A robot's forearm tube is bolted at one end to a collar and at the other to the wrist. Spigots centre both joints, and twelve M5 screws on a 108 mm circle clamp each. What is missing is something that fixes the angle, so that the wrist goes back on at the same zero after a repair.

Each joint has one pair of reamed 4 mm H7 holes, 54 mm from the axis. The hole in the collar or wrist is blind, 6 mm deep. The hole in the tube's flange goes through, 11 mm at one end and 8 mm at the other. The joint passes up to 127 N m. The part must stay put when the tube is pulled off. Two per robot, 600 a year.

The screws pass the torque by friction: 12 × 6,000 N × 0.12 × 0.054 m = 470 N m against 127. The dowel only has to locate. Even if the screws slackened, it would see 127 / 0.054 = 2,350 N, or 187 N/mm² in shear.

So a standard steel dowel to ISO 2338 does, 4 mm across with an m6 fit. It is bought; making 600 would save nothing.

It is 10 mm long. The blind hole takes 6 mm, where retaining compound keeps it when the tube comes off. The other 4 mm enter the flange, a full diameter, and end inside even the 8 mm one. One length therefore serves both ends. Chamfers of 0.4 mm at both ends lead it in, so it can't be fitted the wrong way round.

CAD program (OpenSCAD, mm):

```openscad
// Tube dowel.

$fn = 96;

TUBE_DOWEL = [4, 10];

module make_dowel(d, length) {
    rotate_extrude()
        polygon([
            [0.4 * d, 0], [d / 2, d / 10], [d / 2, length - d / 10], [0.4 * d, length],
            [0, length], [0, 0]
        ]);
}

make_dowel(TUBE_DOWEL[0], TUBE_DOWEL[1]);
```
